Design the bottom half of a game robot's body, 10,000 a year. Heights are from the axles, angles from wheel 1.

The top half meets it at 0, with six 2.9 mm screws, 59.3 out along each wheel's line, ±38.3 aside. A loose bumper, bore radius 78.3, 11 high, runs between them. Wheels, 58 by 19.4, stand at radius 56.5, at 0, 120 and 240°; each has an 8.8 mm inner hub and a 10 by 4 bearing from radius 69. The motor frame rests at −6.6, screwed 39 out and 13.6 left, pegged opposite (wheel 1's peg at 11.6). A 65 mm plate fills the middle at −21.4 (ears toward the wheels at −15.4, radius 39; key at 180°). The battery, 44 by 30 by 15, lies at 60°, radius 53.6, base at −8 on a 4 mm foam pad that the door squeezes by 1, its door's M2 screw at 72.3. A switch presses on the board (underside −12.6) at 300°, radius 40.6. Expect table falls.

The shell needs toughness, close seats and many features in one piece, so it is moulded in ABS with a 2 mm wall. The joint in the axle plane lets each bearing drop into five ribs, bored 10.15 mm, with an end wall for thrust. Those ribs cool faster than a solid block.

Each wheel gets its own walled well, 22.4 by 61 mm, about 1.5 mm clear all round, which keeps fingers and lint from the inside. The well's inner wall has a 9.6 mm hole for the hub, so that it catches the wheel in a fall.

The brim reaches to radius 81 and traps the bumper with 0.3 mm of play above and below. The battery bay is a pocket with a flat roof, 0.4 mm larger than the pack on each side. A ledge at −10 stops the door, so that only the foam bears on the pack and a push on the door goes into the shell. The frame's posts and pegs rise from the floor, one peg out of step so it fits one way. A rib backs the board under the switch.

CAD program (CadQuery, mm):

```python
"""Lower shell."""

import math
import cadquery as cq

DRAFT = 1.0
WALL = 2.0
RIB = 1.4
LEAD = 0.3  # lead-in of the small holes
SMALL_PILOT, SMALL_CLEAR, SMALL_HEAD, SMALL_BOSS = 1.7, 2.4, 4.6, 4.6  # tapping screw 2.2
LARGE_CLEAR = 3.2
LARGE_HEAD = 6.0
LARGE_BOSS = 5.6
INSERT_D = 3.0
DOOR_INSERT_LENGTH = 3.0
WHEEL_ANGLES = (0, 120, 240)
LOWER_SKIN = [(36.5, 19.0), (44, 18.7), (52, 17.9), (60, 16.7), (67, 14.9), (73, 12.2), (76.7, 9.1), (79.2, 6.0)]
COLLAR_Z = 25.6
GROOVE_R, GROOVE_HALF, ROOM_R = 77.7, 5.8, 76.2  # the bumper's groove
BRIM_R, BRIM_THICK, BRIM_BLEND = 81.0, 0.7, ((79.2, 6.8), (77.2, 8.1))  # each shell flares out over the bumper
WELL_FOOT_Z = 12.0
UNDERSIDE_Z, UNDERSIDE_RING_R = -21.4, 35.0
OPENING_WIDTH, OPENING_LENGTH, OPENING_CORNER, OPENING_DRAFT = 22.4, 61.0, 5.0, 0.6
LIP_WIDTH, LIP_HEIGHT, LIP_ROUND = 1.5, 0.9, 0.6
SHELL_SCREW_X, SHELL_SCREW_Y, SHELL_SCREW_Z, SHELL_SPIGOT = 59.3, 38.3, -3.0, 1.0
EAR_R = 39.0
UNDERSIDE_EAR_Z = -15.4
UNDERSIDE_KEY_ANGLE, UNDERSIDE_KEY_WIDTH, UNDERSIDE_KEY_REACH, UNDERSIDE_KEY_Z = 180, 2.0, 1.1, 2.2
TRACK_R = 56.5
HUB_D = 9.0
HUB_CATCH = 0.4
BEARING_D = 10.0
BEARING_WIDTH = 4.0
BEARING_X = 69.0
BEARING_PLAY, BEARING_FLOAT, SADDLE_RIBS, SADDLE_PITCH = 0.15, 0.2, 5, 2.8
MOTOR_X = 42.0
FRAME_Z = -6.6
FRAME_POST_X = 39.0
FRAME_POST_Y = 13.6
FRAME_PEG_D = 2.4
FRAME_PEG_YS = (-11.6, -FRAME_POST_Y, -FRAME_POST_Y)  # one is out of step, so that the frame fits one way only
BAY_ANGLE, BAY_X, BAY_PLAY = 60, 53.6, 0.4
PACK_WIDTH = 30.0
PACK_LENGTH = 44.0
PACK_HEIGHT = 15.0
PACK_Z = -8.0
BAY_WALL, BAY_WINDOW, LEDGE, LEDGE_Z = 1.2, (-19.0, 17.0), 1.4, -10.0
DOOR_PLAY = 0.25
DOOR_SCREW_X = 72.3
DOOR_BOSS_D = 6.8
DOOR_BOSS_Z = -8.0
DOOR_TAB_Z = -16.6
BAY_X0, BAY_X1, BAY_Y = BAY_X - PACK_WIDTH / 2 - BAY_PLAY, BAY_X + PACK_WIDTH / 2 + BAY_PLAY, PACK_LENGTH / 2 + BAY_PLAY
BUTTON_ANGLE = 300
BUTTON_R = 40.6
MODULE_R = 32.5
BOARD_Z = -12.6

SKIN_PLANE = cq.Plane((0, 0, 0), (-1, 0, 0), (0, 1, 0))  # opposite the first wheel, so that no seam runs through a well


def lean(height, draft=DRAFT):
    return abs(height) * math.tan(math.radians(draft))


def place(angle, x=0, y=0, z=0):
    return cq.Location((0, 0, 0), (0, 0, 1), angle) * cq.Location((x, y, z))


def placed(body, *places):
    """Copies of the body, one at each place."""
    return cq.Workplane(obj=cq.Compound.makeCompound([body.val().moved(at) for at in places]))


DRIVE_PLACES = [place(angle) for angle in WHEEL_ANGLES]
EAR_PLACES = [place(angle, EAR_R) for angle in WHEEL_ANGLES]
SHELL_SCREW_PLACES = [place(angle, SHELL_SCREW_X, side * SHELL_SCREW_Y) for angle in WHEEL_ANGLES for side in (1, -1)]
FRAME_SCREW_PLACES = [place(angle, FRAME_POST_X, FRAME_POST_Y) for angle in WHEEL_ANGLES]
FRAME_PEG_PLACES = [place(angle, FRAME_POST_X, y) for angle, y in zip(WHEEL_ANGLES, FRAME_PEG_YS)]


def turned(*profile):
    """An outline of (r, z) points, revolved about z."""
    return cq.Workplane("XZ").polyline(profile).close().revolve(360, (0, 0, 0), (0, 1, 0))


def post(d, tip, root, draft=DRAFT):
    """A boss or a core pin: d across at the height tip, and wider by its draft toward root."""
    return turned((0, tip), (d / 2, tip), (d / 2 + lean(root - tip, draft), root), (0, root))


def led_in(d, end, mouth, draft=DRAFT):
    """A hole, d across at the height end, with a lead-in at its mouth."""
    way, r = math.copysign(1, mouth - end), d / 2 + lean(mouth - end, draft)
    return turned((0, end), (d / 2, end), (r, mouth - way * LEAD), (r + LEAD, mouth), (0, mouth))


def peg(d, root, tip):
    """A locating peg with a lead-in."""
    return turned((0, root), (d / 2, root), (d / 2 - 0.03, tip - 0.6), (d / 2 - 0.4, tip), (0, tip))


def pad(x0, x1, width, tip, root, corner=0, draft=DRAFT):
    """A rib, a pad or a pocket from x0 to x1, of that size at the height tip, and larger by its draft toward root."""
    grow = lean(root - tip, draft)
    outline = cq.Sketch().rect(x1 - x0 + 2 * grow, width + 2 * grow)
    if corner:
        outline = outline.vertices().fillet(corner + grow)
    foot = cq.Plane(((x0 + x1) / 2, 0, root), (1, 0, 0), (0, 0, tip - root))
    return cq.Workplane(foot).placeSketch(outline).extrude(abs(root - tip), taper=draft)


def along_x(d, x0, x1):
    return cq.Workplane("YZ", origin=(x0, 0, 0)).circle(d / 2).extrude(x1 - x0)


def skin_points(depth):
    """The skin of the shell, or a curve that lies so deep under it."""
    params = [0.0]
    for a, b in zip(LOWER_SKIN, LOWER_SKIN[1:]):
        params.append(params[-1] + math.dist(a, b))
    skin = cq.Edge.makeSpline([cq.Vector(r, z, 0) for r, z in LOWER_SKIN], parameters=params)
    tangents = [skin.tangentAt(t, mode="parameter") for t in params]
    return [(r + depth * t.y, -(z - depth * t.x)) for (r, z), t in zip(LOWER_SKIN, tangents)]


def saucer(depth=0.0):
    """All that lies between the parting plane and that curve."""
    points = skin_points(depth)
    return (
        cq.Workplane(SKIN_PLANE)
        .spline(points)
        .lineTo(points[-1][0], 0)
        .lineTo(0, 0)
        .lineTo(0, points[0][1])
        .close()
        .revolve(360, (0, 0, 0), (0, 1, 0))
    )


def under_skin(*features):
    """Bosses and ribs, ended in the middle of the shell's wall."""
    body = features[0]
    for feature in features[1:]:
        body = body.union(feature)
    return body.intersect(saucer(WALL / 2))


def wheel_opening(grow=0.0):
    half = OPENING_WIDTH / 2 + grow
    return pad(TRACK_R - half, TRACK_R + half, OPENING_LENGTH + 2 * grow, 0, -28, OPENING_CORNER + grow, OPENING_DRAFT)


def wheel_well():
    """The wall round a wheel, which ends outside as a rounded lip."""
    return (
        wheel_opening(LIP_WIDTH)
        .cut(wheel_opening())
        .intersect(saucer(-LIP_HEIGHT))
        .faces("%REVOLUTION")
        .edges()
        .fillet(LIP_ROUND)
    )


def bearing_saddle():
    """Five ribs carry the wheel's outer bearing, and the end wall takes its thrust."""
    x0, x1, top = TRACK_R + OPENING_WIDTH / 2 + LIP_WIDTH / 2, BEARING_X + BEARING_WIDTH + BEARING_FLOAT - 0.1, -16
    rib = pad(x0, x1 + 0.5, 1.2, 0, top, draft=0.5)
    ribs = [rib.translate((0, (i - (SADDLE_RIBS - 1) / 2) * SADDLE_PITCH, 0)) for i in range(SADDLE_RIBS)]
    return under_skin(pad(x1, x1 + 1.7, (SADDLE_RIBS - 1) * SADDLE_PITCH + 1.2, 0, top, draft=0.5), *ribs)


def bearing_seat():
    """With a lead-in at the parting. Its shoulders touch the outer ring only."""
    x0, x1, d = BEARING_X - BEARING_FLOAT, BEARING_X + BEARING_WIDTH + BEARING_FLOAT, BEARING_D + BEARING_PLAY
    return (
        along_x(d, x0, x1)
        .union(cq.Workplane("YZ", origin=(x0, 0, 0)).polygon(4, d + 0.8).extrude(x1 - x0))
        .union(along_x(BEARING_D - 2, TRACK_R, x1 + 0.4))
    )


def brim():
    edge = (BRIM_R - lean(BRIM_THICK, 3), -(GROOVE_HALF + BRIM_THICK))
    middle, root = [(r, -z) for r, z in BRIM_BLEND]
    return (
        cq.Workplane(SKIN_PLANE)
        .moveTo(*edge)
        .threePointArc(middle, root)
        .lineTo(root[0], -GROOVE_HALF)
        .lineTo(BRIM_R, -GROOVE_HALF)
        .close()
        .revolve(360, (0, 0, 0), (0, 1, 0))
    )


def shell_half():
    """The dish with its brim, half of the bumper's groove, and the three wheel wells with their saddles."""
    room = saucer(WALL).intersect(post(2 * (ROOM_R - 0.4), -COLLAR_Z, 1))
    groove = turned((GROOVE_R - lean(GROOVE_HALF), 0), (BRIM_R, 0), (BRIM_R, -GROOVE_HALF), (GROOVE_R, -GROOVE_HALF))
    return (
        saucer()
        .cut(groove)
        .union(brim())
        .cut(room)
        .cut(placed(wheel_opening(LIP_WIDTH / 2), *DRIVE_PLACES))
        .union(placed(wheel_well(), *DRIVE_PLACES))
        .union(placed(bearing_saddle(), *DRIVE_PLACES))
        .cut(placed(bearing_seat(), *DRIVE_PLACES))
        # In a fall the hub lands on the well's inner wall, which spares the gearbox
        .cut(placed(along_x(HUB_D - 0.2 + 2 * HUB_CATCH, MOTOR_X, TRACK_R), *DRIVE_PLACES))
    )


def battery_bay(grow=0.0):
    """A pocket from below, with a flat roof that the pack lies against."""
    return pad(BAY_X0 - grow, BAY_X1 + grow, 2 * (BAY_Y + grow), PACK_Z + PACK_HEIGHT + grow, UNDERSIDE_Z, 1.5 + grow, 0.5)


def door_rebate(grow=0.0):
    """Its ledge stops the door, so that no push on it reaches the pack."""
    return pad(BAY_X0 - LEAD - grow, BAY_X1 + LEDGE + grow, 2 * (BAY_Y + LEDGE + grow), LEDGE_Z + grow, UNDERSIDE_Z, 2.6 + grow, 0.5)


def door_socket(grow=0.0):
    return pad(BAY_X1 - 6, DOOR_SCREW_X + DOOR_BOSS_D / 2 + 0.5 + grow, DOOR_BOSS_D + 2 * (DOOR_PLAY + grow), DOOR_BOSS_Z + grow, UNDERSIDE_Z, 3.4 + grow)


def make_lower_shell():
    ring_r, ring_z = LOWER_SKIN[0]
    bay_place = place(BAY_ANGLE)
    bay = (
        battery_bay(BAY_WALL)
        .union(door_rebate(BAY_WALL))
        .union(door_socket(RIB))
        .union(pad(BAY_X1, ROOM_R + 0.6, 6, DOOR_BOSS_Z + DOOR_INSERT_LENGTH + 0.6, DOOR_BOSS_Z))
        .union(pad(BAY_X0 + 5, BAY_X0 + 13, 2 * (BAY_Y + LEDGE + BAY_WALL) - 0.4, -0.3, LEDGE_Z, draft=0.5))  # ties it to the wheel wells
    )
    shell = shell_half().union(turned((0, -ring_z), (ring_r, -ring_z), (UNDERSIDE_RING_R, UNDERSIDE_Z), (0, UNDERSIDE_Z)))

    # Tubes for the shell screws, seats for the underside plate, posts for the motor frame and a rib that backs the board under the switch
    shell = shell.union(under_skin(
        placed(post(LARGE_HEAD + 2.4, 0, UNDERSIDE_Z, 0.5), *SHELL_SCREW_PLACES),
        placed(post(SMALL_HEAD + 2.2, UNDERSIDE_EAR_Z, UNDERSIDE_Z), *EAR_PLACES),
        placed(post(SMALL_BOSS, FRAME_Z, UNDERSIDE_Z, 0.5), *FRAME_SCREW_PLACES),
        placed(post(FRAME_PEG_D + 1, FRAME_Z, UNDERSIDE_Z, 0.5), *FRAME_PEG_PLACES),
        placed(pad(BUTTON_R - 3, BUTTON_R + 3, 1.1, BOARD_Z - 0.2, UNDERSIDE_Z), place(BUTTON_ANGLE)),
        placed(bay, bay_place),
    ))
    bay_top = pad(BAY_X0 - BAY_WALL, BAY_X1 + BAY_WALL, 2 * (BAY_Y + BAY_WALL), PACK_Z + PACK_HEIGHT + BAY_WALL, 0, 1.5 + BAY_WALL, 0.5)
    shell = shell.union(placed(bay_top, bay_place))

    spigot_socket = turned((0, 0), (LARGE_BOSS / 2 + 0.15, 0), (LARGE_BOSS / 2 - 0.15, -SHELL_SPIGOT), (LARGE_CLEAR / 2, -SHELL_SPIGOT),
                           (LARGE_CLEAR / 2, SHELL_SCREW_Z), (0, SHELL_SCREW_Z))
    shell = (
        shell
        .cut(placed(post(LARGE_HEAD, SHELL_SCREW_Z, UNDERSIDE_Z, 0.5), *SHELL_SCREW_PLACES))
        .cut(placed(post(SMALL_HEAD, UNDERSIDE_EAR_Z - RIB, UNDERSIDE_Z), *EAR_PLACES))
        .cut(placed(spigot_socket, *SHELL_SCREW_PLACES))
        .cut(placed(post(SMALL_CLEAR, UNDERSIDE_EAR_Z - RIB, UNDERSIDE_EAR_Z), *EAR_PLACES))
        .cut(placed(post(SMALL_PILOT - 0.1, FRAME_Z - 9, FRAME_Z, 0.5), *FRAME_SCREW_PLACES))
        .union(placed(peg(FRAME_PEG_D, FRAME_Z, FRAME_Z + 2.6), *FRAME_PEG_PLACES))
    )

    # Battery bay with the door's rebate and socket, and a window for its tab and the pack's lead
    window = pad(BAY_X0 - 3, BAY_X0 + LEAD, BAY_WINDOW[1] - BAY_WINDOW[0], DOOR_TAB_Z, WELL_FOOT_Z)
    shell = (
        shell
        .cut(placed(battery_bay(), bay_place))
        .cut(placed(door_rebate(), bay_place))
        .cut(placed(door_socket(), bay_place))
        .cut(placed(window, place(BAY_ANGLE, 0, sum(BAY_WINDOW) / 2)))
        .cut(placed(led_in(INSERT_D, DOOR_BOSS_Z + DOOR_INSERT_LENGTH + 1, DOOR_BOSS_Z, 0), place(BAY_ANGLE, DOOR_SCREW_X)))
    )

    # Opening and keyway for the underside plate
    keyway = pad(MODULE_R - 1, MODULE_R + UNDERSIDE_KEY_REACH + 0.25, UNDERSIDE_KEY_WIDTH + 0.3, UNDERSIDE_Z + UNDERSIDE_KEY_Z - 0.2, 0)
    return (
        shell
        .cut(post(2 * MODULE_R + 0.3, UNDERSIDE_Z, 0))
        .cut(placed(keyway, place(UNDERSIDE_KEY_ANGLE)))
    )


result = make_lower_shell()
```
